Behind the left knee of a walking exoskeleton, the hard thigh cover stops 26 mm short of the knee cover at full bend, so that no finger is crushed. It leaves an ugly hole. Please close it with something that gives way to a finger and comes back.

The thigh cover's outside has a rear wall 42.5 mm behind the thigh's middle line and an outer face 43.5 mm from the link, joined by a 21 mm radius. The hole runs round that corner, from 19 mm in front of the middle line to the cover's inner rim, 3 mm from the link. You may have a recess in the cover along the hole's edge. The knee cover sweeps past at every step and must not rub; at full bend its side lies 22° off square to the thigh. Sweat and cleaning agents reach the part. Ten a year.

It has to yield under a finger, so it is rubber: EPDM, which stands sweat and cleaners. At 2 mm it should keep the corner's shape and still fold away, which a trial with a finger must confirm.

The surface curves one way only. It can therefore be laser-cut flat from sheet and laid round the 21 mm corner, with no mould for ten pieces. About 5 mm of it laps into the cover's recess for the glue, and up to about 13 mm where the corner begins; the outside lies flush.

On the outer face the free edge follows the slant of the bent knee cover and stops 2.5 mm short of it, so nothing rubs. Round the corner and on the rear wall the flap is a plain strip, 30 mm along the leg. Its square edge comes within 2.5 mm of the knee cover only at the rear wall; where the corner begins, a wedge up to 10.7 mm wide stays open at full bend. So the hole isn't yet closed as asked: the slanted edge must run on round the corner, 2.5 mm short of the knee cover all the way, and meet the strip's present end at the rear wall.

The part in CadQuery (millimetres):

```python
"""Left knee flap. x runs down the thigh from the hip axis, y to the rear from the thigh's middle line, z outward from the link."""

import math
import cadquery as cq

THIGH = 420  # hip axis to knee axis
KNEE_RANGE = (-2, 112)  # the straight knee lies against its stop pad, and the overrun is that pad's stroke
FACE_Z = 69
HEAD_R = 52
KNEE_SEAM = 2.5
FINGER_GAP, THIGH_NOSE_Y = 26, -19  # ISO 13854. Behind its nose the hard cover ends so far from the fully bent knee cover, and a soft flap fills the gap
FLAP, FLAP_T, FLAP_LAP, FLAP_SPAN = (42.5, 43.5, 21), 2, 5, (313, 343)  # rear wall, top, the bend between them; its span along that wall
THIGH_COVER_Z = 3


def polar(r, angle):
    return r * math.cos(math.radians(angle)), r * math.sin(math.radians(angle))


KNEE_SIDE = 53


def from_bent_knee(gap, y):
    """The place on the thigh, at y, that lies so far from the side of the fully bent knee cover."""
    along, across = polar(1, KNEE_RANGE[1] + 90)
    return THIGH + (KNEE_SIDE + gap - across * y) / along, y


def flap_plan():
    """The flap from outside: square ends on its bend and rear wall, slanted ones on top."""
    (start, end), bend, front = FLAP_SPAN, FLAP[0] - FLAP[2] - 1, THIGH_NOSE_Y - FLAP_LAP
    return [(start, HEAD_R), (start, bend), from_bent_knee(FINGER_GAP + FLAP_LAP, bend), from_bent_knee(FINGER_GAP + FLAP_LAP, front),
            from_bent_knee(KNEE_SEAM, front), from_bent_knee(KNEE_SEAM, bend - FLAP_LAP), (end, bend), (end, HEAD_R)]


def flap_section(inset):
    wall, top, r = (size - inset for size in FLAP)
    return (
        cq.Workplane("YZ")
        .moveTo(-HEAD_R, THIGH_COVER_Z)
        .lineTo(wall, THIGH_COVER_Z)
        .lineTo(wall, top - r)
        .tangentArcPoint((wall - r, top), relative=False)
        .lineTo(-HEAD_R, top)
        .close()
        .extrude(THIGH)
    )


def knee_flap():
    return (
        cq.Workplane("XY", origin=(0, 0, THIGH_COVER_Z))
        .polyline(flap_plan())
        .close()
        .extrude(FACE_Z)
        .intersect(flap_section(0))
        .cut(flap_section(FLAP_T))
    )


result = knee_flap()
```
